This plate is the fixed half of the joint between a cabinet frame and the bracket of a robot arm. Positions are from the vertical centre line and the top of the lower frame tube.

- It is welded between two horizontal tubes, 238 mm apart, whose outer faces are flush.
- Panel and hood reach up to 5 mm outside those faces. The joint face must stand clear of them.
- Bracket screws: four M12, class 12.9, at ±132 mm, 19 and 217 mm up.
- Two 10 mm dowels, pressed in, at ±132 mm, 118 mm up.
- The arm's cable passes a bush for a 40 mm hole, 25 mm to one side and 146 mm up.
- Worst moment 600 Nm, which pulls each upper screw with 1.4 kN.
- The joint face must be flat after welding. The plate and both tubes together fit our mill.
- 200 a year.

Welding pulls a plate out of flat, so the order of work matters more than stress here. The blank is plasma cut from thick S235 and welded to its two tubes. Only then is its face milled, with 1 mm allowed for it, and the holes tapped and reamed in the same setting.

The finished plate is 24 mm thick. That gives the M12 screws two diameters of thread, enough to tighten class 12.9 screws fully in mild steel. It stands 7 mm outside the tubes, which leaves 2 mm beyond the hood, and 17 mm of its thickness lies over the tubes for the welds.

It is 316 mm wide, so the holes keep at least 20 mm of steel to its sides. The dowel holes are reamed to 9.98 mm for a press fit. A 190 × 75 mm window with rounded corners lies below the cable hole.

The part in build123d (millimetres):

```python
"""Backing plate. z counts from the ground: the top of the lower tube lies at z = 414. The finished joint face is x = 0, and x runs into the cabinet."""

from functools import cache
from build123d import *

HOOD_Z = 652
SILL_H = 40
BRACE_Z = 374
BACKING_T = 24
BACKING_WINDOW, BACKING_WINDOW_Z = (190, 75), 485
BRACKET_W = 316
BRACKET_BOLTS = [(y, z) for y in (-132, 132) for z in (433, 631)]
BRACKET_PINS = [(-132, 532), (132, 532)]
CABLE_HOLE = (-25, 560)
CABLE_HOLE_D = 40
X = Vector(1, 0, 0)
Y = Vector(0, 1, 0)
UNDER = (Align.CENTER, Align.CENTER, Align.MAX)
CUT = Mode.SUBTRACT


def facing(at, out, x=None):
    """A place whose z points out of the work."""
    return Plane(at, x_dir=x, z_dir=out).location


def drilled(places, d, depth):
    with Locations(*places):
        Cylinder(d / 2, depth, align=UNDER, mode=CUT)


def block(x, y, z, mode=Mode.ADD):
    """A box between two values on each axis."""
    with Locations((sum(x) / 2, sum(y) / 2, sum(z) / 2)):
        Box(abs(x[1] - x[0]), abs(y[1] - y[0]), abs(z[1] - z[0]), mode=mode)


def about(width):
    return -width / 2, width / 2


def on_end(y, z, x=0):
    """A place on the robot end, looking out."""
    return facing((x, y, z), -X, -Y)


@cache
def make_backing_plate():
    with BuildPart() as plate:
        block((0, BACKING_T), about(BRACKET_W), (BRACE_Z + SILL_H, HOOD_Z))
        drilled([on_end(*at) for at in BRACKET_BOLTS], 12, BACKING_T)
        drilled([on_end(*at) for at in BRACKET_PINS], 9.98, BACKING_T)
        drilled([on_end(*CABLE_HOLE)], CABLE_HOLE_D, BACKING_T)
        with BuildSketch(Plane(on_end(0, BACKING_WINDOW_Z))):
            RectangleRounded(*BACKING_WINDOW, 25)
        extrude(amount=-BACKING_T, mode=CUT)
    return plate.part


result = make_backing_plate()
```
